Each access bench in the test hall stands on two upright square tubes, whose lower ends are open. Please design the piece that closes such an end. The tube is 50 mm square outside, with a 4 mm wall and an 8 mm outside corner radius, sawn square. It is structural steel and is painted after assembly. The end hangs clear of the floor, so the piece carries no load from the bench, but it must keep out damp and dirt and survive a kick. Nothing may stick out past the tube's sides, because people pass close by. There are two benches, so we need four this year.

The tube's end face is only 4 mm wide, and it has to hold both the cap and its weld. The cap is therefore 46 mm square: it covers the inner 2 mm of the wall all round and leaves the outer 2 mm as a ledge for the weld bead. A full 50 mm cap would push the bead out past the tube's sides.

The corners have a 6 mm radius, which keeps the same 2 mm ledge round the tube's 8 mm corners. The plate is S355, like the tube, so the two weld and paint alike. At 6 mm it is thicker than the wall, and a kick will not dent it. It is a plain laser-cut blank with no holes, and it fits any way round.

CAD program (OpenSCAD, mm):

```openscad
// Bench leg cap.

$fn = 96;

END_CAP_T = 6;
BENCH_LEG = 50;

wall = 4;
r = 2 * wall;

module centred(width, length, radius) {
    offset(r = radius)
        square([width - 2 * radius, length - 2 * radius], center = true);
}

linear_extrude(height = END_CAP_T)
    centred(BENCH_LEG - wall, BENCH_LEG - wall, r - wall / 2);
```
